The end housings of our grill show two raw flanges at the back, one from the housing and one from its side cover. Design a piece that closes the gap between them and hides their edges.

Datum: x outward from the housing's food face, y from the grill's front, z from the underside. Both flanges lie in the plane y 344.2. The two outer faces are at x 0 and x 64.2. M4 nuts sit in the flanges at x 9 and 55.2, z 25 and 145. The housing's roof overhangs to y 345; its underside is at z 169.2, and its turned-down sides end at z 166.8. On the outer face a lip hangs from the roof and ends on a 45° line from (y 342.6, z 168.4) to (y 330.2, z 156).

It carries no load beyond handling. It sees steam and wet cloths. One piece should fit either end: 6,000 a year.

One piece for both ends must be symmetrical, so I make a plain channel. It is 0.8 mm stainless 430, laser cut and folded twice.

The channel is 66 mm wide outside, which leaves 0.1 mm a side over the 64.2 mm body. Its back closes the gap and hides the flanges' edges; 12 mm lips wrap round the two outer faces. The back is 169 mm high and ends 0.2 mm under the roof. Its outer face is flush with the roof's edge, both at y 345, so most water running off the top goes on down the outside, but the 0.2 mm slot can draw in a film. It is a cover, not a seal.

The upper corners of both lips are cut at 45°, to follow the housing's hanging lip with a gap of about 0.3 mm. Cutting both keeps the piece symmetrical.

Four 5 mm holes take M4 screws. The 1 mm of clearance lets the cap settle over two sheets whose bends scatter.

The model, in FreeCAD:

```python
"""Rear cap. A channel over the back of a housing and its cover, under the eave and mitred to the top lip.

The origin is midway across the body, on the outer face of the cap's back, at the underside: x 32.1, y 345, z 0 from the brief's datum.
"""

import FreeCAD as App
import Part
from FreeCAD import Vector

HOUSING_W, HOUSING_H = 65, 170
CAP_LIP = 12
SHEET = 0.8
FLANGE_HOLE = 9
SEAM = 0.2
WIDE = 5
BEND = 2 * SHEET
COVER_X = HOUSING_W - SHEET
EAVE_Z = HOUSING_H - 2 * BEND
CAP_SCREW_X, CAP_SCREW_Z = (FLANGE_HOLE, COVER_X - FLANGE_HOLE), (25, HOUSING_H - 25)

half = (HOUSING_W + SHEET + SEAM) / 2
inner = half - SHEET


def prism(points, direction):
    """Extrude the closed polygon through the points."""
    return Part.Face(Part.makePolygon(points + points[:1])).extrude(direction)


def upright_edges(shape, y):
    """The vertical edges of the shape at the given y."""
    return [
        e for e in shape.Edges
        if abs(e.tangentAt(e.FirstParameter).z) > 0.999 and abs(e.CenterOfMass.y - y) < 1e-4
    ]


channel = prism(
    [Vector(x, y, 0) for x, y in [
        (half, -CAP_LIP), (half, 0), (-half, 0), (-half, -CAP_LIP),
        (-inner, -CAP_LIP), (-inner, -SHEET), (inner, -SHEET), (inner, -CAP_LIP),
    ]],
    Vector(0, 0, EAVE_Z - SEAM),
)
channel = channel.makeFillet(SHEET, upright_edges(channel, -SHEET))
channel = channel.makeFillet(BEND, upright_edges(channel, 0))

back_w = COVER_X - 2 * BEND
back = Part.makeBox(back_w, SHEET, HOUSING_H - SHEET - SEAM, Vector(-back_w / 2, -SHEET, 0))
mitre = prism(
    [Vector(-half, y, z) for y, z in [
        (-BEND, HOUSING_H),
        (-CAP_LIP, HOUSING_H),
        (-CAP_LIP, HOUSING_H - CAP_LIP + 2 * SEAM),
        (-BEND, HOUSING_H - BEND + 2 * SEAM),
    ]],
    Vector(2 * half, 0, 0),
)
screws = [
    Part.makeCylinder(WIDE / 2, 2 * CAP_LIP, Vector(x - COVER_X / 2, -CAP_LIP, z), Vector(0, 1, 0))
    for x in CAP_SCREW_X for z in CAP_SCREW_Z
]

result = channel.fuse(back).cut([mitre] + screws).removeSplitter()
Part.show(result)
```
